- Carries the driven wheel in each boot of a toy robot. 400,000 a year.
- Positions run along the axle from the boot's seam, plus toward the gears.
- Bearings: blind moulded holes of 2.1 mm, from −10.5 to −14.15 and from 8.45 to 13.5.
- Gear: pressed on from 3.7 to 8.3, bore 1.96. It must not slip at 35 mN·m.
- Wheel: loose, bore 2.2, from −1 to 3.7. A pocket of 4.26 mm runs from there out to −9.5.
- A coil spring, 4 mm outside and 3 inside, sits in that pocket from −1 to −8 and pushes the wheel toward the gear with 4.9 N. The axle must hold its far end.
- Tyre load: up to 12 N at −5.5 when a child leans on the toy.
- Indoor use, light grease.

The bearings ask for a plain 2 mm shaft, and the spring asks for a step on it. A loose ring would be one more part to fit, and turning the shaft from 4.5 mm bar would waste most of the steel. So I head it from wire.

The collar is 4.2 mm across, which covers the spring's end and still enters the wheel's pocket, and 0.8 mm thick. It holds about as much steel as 3.5 mm of the wire, under two diameters, so one blow forms it. Its inner face lies at −8.

The axle runs from −14 to 13 and ends short of both blind holes, with 0.2 mm chamfers to find them. With 12 N on the tyre it bends by about 95 N·mm beside the wheel's hub, or some 120 MPa, which low-carbon wire carries safely. The gear's bore is 0.04 mm tighter than the smooth shaft. Acetal creeps, so its grip at 35 mN·m is to be tested. A zinc coat keeps rust away.

The model, in CadQuery:

```python
"""Axle."""

import cadquery as cq

PIN_D = 2
AXLE_Z, AXLE_COLLAR = (-14, 13), (4.2, 0.8)
CLUTCH_SEAT = -1
CLUTCH_SPRING = dict(wire=0.5, outer=4, active_coils=6, free_length=9, fitted_length=7)  # slips at 30 to 35 mN m


def turned(profile):
    """A body of revolution about Z from (radius, z) corners."""
    return cq.Workplane("XZ").polyline(profile).close().revolve(360, (0, 0), (0, 1))


def axle_profile():
    r, (low, high), (collar, thick) = PIN_D / 2, AXLE_Z, AXLE_COLLAR
    seat = CLUTCH_SEAT - CLUTCH_SPRING["fitted_length"]
    return [
        (0, low),
        (r - 0.2, low),
        (r, low + 0.3),
        (r, seat - thick),
        (collar / 2 - 0.2, seat - thick),
        (collar / 2, seat - thick + 0.2),
        (collar / 2, seat - 0.2),
        (collar / 2 - 0.2, seat),
        (r, seat),
        (r, high - 0.3),
        (r - 0.2, high),
        (0, high),
    ]


axle = turned(axle_profile())

result = axle
```
